Forging tongs hang on a robot's rotary air coupling, and this is the plate that joins them. Heights are from the coupling's face; (x, y) are from its axis.

- Coupling: recess 80 mm across and 8 deep, with a 48 mm hole in its middle. A 10 mm pin at (62.5, 0) stands 10 mm proud. Four M10 threads, 17 deep, lie on a 160 mm circle at 30, 150, 210 and 330°.
- Two side plates stand against y = ±75. At a height of 10 mm each has M8 screws at x = ±24 and ±66, and 10 mm dowels at x = ±45.
- A shield lies on x = 85, with M6 screws at y = ±22 and the same height.
- An air cylinder 112 mm square begins at 27 mm; a collar in its middle, 55 mm across, reaches back to 23 mm.
- Tongs and a 30 kg blank bend the joint with 300 N m at rest; allow double in motion.
- Radiant heat and scale.
- 300 a year.

All the tongs' load passes through this plate, close to red-hot work. Mild steel does, milled from plate to 170 × 150 mm.

It is 20 mm thick. That leaves 6 mm of metal on each side of the M8 threads in its edges, and 3 mm free under the cylinder's collar.

A spigot of 79.96 mm, 6 high, centres it in the coupling. The pin only sets the angle, so its hole is reamed to 10.1 mm and does not fight the spigot.

The four M10 screws stand at x = ±69, where their heads clear the cylinder by 5 mm and a key can reach them. The rows lie 80 mm apart in y. At 600 N m each screw in the pulled row takes 600 / (2 × 0.08) = 3.8 kN, little for an M10. The heads are sunk 9 mm.

Each side edge has four M8 threads, 15 deep, and two reamed dowel holes, so that the dowels and not the screws locate the side plates. These holes are reamed last, through side plate and edge in one pass, with the side plates screwed on and the tongs' pivot pins in place; reamed apart, they would not line up closely enough for two tight dowels.

CAD program (FreeCAD, mm):

```python
"""Gripper base."""

import math
import FreeCAD as App
import Part
from FreeCAD import Vector

PITCH = {3: 0.5, 4: 0.7, 5: 0.8, 6: 1, 8: 1.25, 10: 1.5, 12: 1.75, 16: 2, 20: 2.5}
CLEAR = {3: 3.4, 4: 4.5, 5: 5.5, 6: 6.6, 8: 9, 10: 11, 12: 13.5, 16: 17.5, 24: 26}
SINK = {4: 8, 5: 10, 6: 11, 8: 15, 10: 18, 12: 20, 16: 26}
SLIP = 0.04
LEAD = 0.5
REAMER_SHORT = 0.6
TOOL_CIRCLE = 125
TOOL_RECESS = 80
TOOL_PIN = 10
FEED_CIRCLE = 160
GRIP_HIGH = 170
GRIP_WIDE = 150
GRIP_PLATE = 20
X, Y, Z = Vector(1, 0, 0), Vector(0, 1, 0), Vector(0, 0, 1)


def frame(origin, z=Z, x=X):
    return App.Placement(Vector(*origin), App.Rotation(x, z.cross(x), z, "ZXY"))


def top(z):
    return frame((0, 0, z))


def under(z):
    return frame((0, 0, z), -Z)


def polar(radius, angle):
    return radius * math.cos(math.radians(angle)), radius * math.sin(math.radians(angle))


def spots(hole, place, points):
    return [hole.transformed((place * frame((x, y, 0))).toMatrix()) for x, y in points]


def shaft(d, depth):
    """A cylinder from the face down to depth."""
    return Part.makeCylinder(d / 2, depth, Vector(0, 0, -depth))


def tip(d, depth):
    """The cone that a drill leaves below depth."""
    return Part.makeCone(0, d / 2, 0.18 * d, Vector(0, 0, -depth - 0.18 * d))


def mouth(d):
    """The lead-in chamfer of a fitted hole."""
    return Part.makeCone(d / 2, d / 2 + LEAD, LEAD, Vector(0, 0, -LEAD))


def bore(on, d, depth):
    return spots(shaft(d, depth).fuse(mouth(d)).removeSplitter(), on, [(0, 0)])


def under_size(d):
    """The stock drill before a reamer."""
    return round(d - 0.25, 1) if d < 13 else math.ceil((d - 0.55) * 2) / 2


def drilled(on, at, d, depth, kind="drill"):  # or "flat" for a counterbore, or "ream"
    hole = shaft(d, depth)
    if kind == "ream":
        drill, deep = under_size(d), depth + REAMER_SHORT
        hole = hole.fuse([mouth(d), shaft(drill, deep), tip(drill, deep)]).removeSplitter()
    elif kind == "drill":
        hole = hole.fuse(tip(d, depth)).removeSplitter()
    return spots(hole, on, at)


def tapped(on, at, m, depth):
    pitch = PITCH[m]
    core, deep = round(m - pitch + 0.01, 1), depth + 3 * pitch
    hole = shaft(m, depth).fuse([shaft(core, deep), tip(core, deep)]).removeSplitter()
    return spots(hole, on, at)


def sunk(on, at, m, sink, depth):
    """Counterbored clearance holes for cap screws."""
    return drilled(on, at, SINK[m], sink, "flat") + drilled(on * top(-sink), at, CLEAR[m], depth - sink)


def left(y, x=0, z=0):
    """A face that looks to -y; its x and y run along x and z."""
    return frame((x, y, z), -Y)


def right(y, x=0, z=0):
    """A face that looks to +y; its y runs down."""
    return frame((x, y, z), Y)


def behind(x, y=0, z=0):
    return frame((x, y, z), X, Z)


TOOL_PIN_AT = [(TOOL_CIRCLE / 2, 0)]

SIDE_SCREWS, SHIELD_SCREWS = [(-66, 0), (-24, 0), (24, 0), (66, 0)], [(0, -22), (0, 22)]
SIDE_DOWELS, GRIP_SCREWS = [(-45, 0), (45, 0)], [polar(FEED_CIRCLE / 2, a) for a in (30, 150, 210, 330)]  # a key reaches these four past the cylinder


def edge_threads(z):
    cuts = []
    for side in (left(-GRIP_WIDE / 2, 0, z), right(GRIP_WIDE / 2, 0, z)):
        cuts += tapped(side, SIDE_SCREWS, 8, 15) + drilled(side, SIDE_DOWELS, 10, 11, "ream")
    return cuts + tapped(behind(GRIP_HIGH / 2, 0, z), SHIELD_SCREWS, 6, 15)


plate = Part.makeBox(GRIP_HIGH, GRIP_WIDE, GRIP_PLATE, Vector(-GRIP_HIGH / 2, -GRIP_WIDE / 2, 0))
plate = plate.makeFillet(4, [e for e in plate.Edges if e.BoundBox.ZLength > GRIP_PLATE / 2])
spigot = Part.makeCylinder((TOOL_RECESS - SLIP) / 2, 6, Vector(0, 0, -6))

cuts = [
    *drilled(under(0), TOOL_PIN_AT, TOOL_PIN + 0.1, 12, "ream"),
    *bore(under(-6), 48, GRIP_PLATE + 7),
    *sunk(top(GRIP_PLATE), GRIP_SCREWS, 10, 9, GRIP_PLATE + 1),
    *edge_threads(GRIP_PLATE / 2),
]

result = plate.fuse(spigot).removeSplitter().cut(cuts).removeSplitter()
Part.show(result)
```
